Two equal weights on a threaded rod balance the tool lever of a wire bonder, and technicians shift them by hand, without tools, to trim the resting force on the work. The rod is M5 and runs straight back from 42 to 90 mm behind the lever's pivot; with the pair pushed fully forward, about 5,800 g·mm of moment is needed, and from there it must be possible to take at least another 10 g off the tool, which is 158 mm ahead of the pivot. A plate of the lever passes 14 mm to one side of the rod's axis, the pole of a strong magnet ends some 55 mm below the rod, and the setting must not creep while the lever moves. At two per machine, 600 are needed a year.

Each weight is its own nut: a round disc with an M5 thread right through. Turned against each other, the two lock on the rod, so they need no set screw and no tool.

The plate 14 mm away limits the radius, and I take 12 mm, which leaves 2 mm. At 24 mm diameter and 14 mm length, a disc of brass weighs 6.04 cm³ x 8.5 g/cm³ = 51.3 g. The pair fills 42 to 70 mm behind the pivot, so its moment is 103 g x 56 mm = 5,800 g·mm.

That leaves 20 mm of rod for trimming, or 103 x 20/158 = 13 g at the tool. One turn of both weights moves them 0.8 mm and changes the force by about 0.5 g, which is fine enough to set by hand.

Brass is denser than steel, and the magnet below doesn't pull on it. It also turns quickly from bar. The rims have 0.5 mm chamfers for the fingers.

The part in OpenSCAD (millimetres):

```openscad
// Counterweight.

$fn = 96;

WEIGHT_D = 24;
WEIGHT_L = 14;
BORE_D = 5;
CHAMFER = 0.5;
eps = 0.01;

module chamfered_cylinder(d, h, c) {
    rotate_extrude()
        polygon([
            [0, 0],
            [d / 2 - c, 0],
            [d / 2, c],
            [d / 2, h - c],
            [d / 2 - c, h],
            [0, h]
        ]);
}

difference() {
    chamfered_cylinder(WEIGHT_D, WEIGHT_L, CHAMFER);
    translate([0, 0, -eps])
        cylinder(d = BORE_D, h = WEIGHT_L + 2 * eps);
}
```
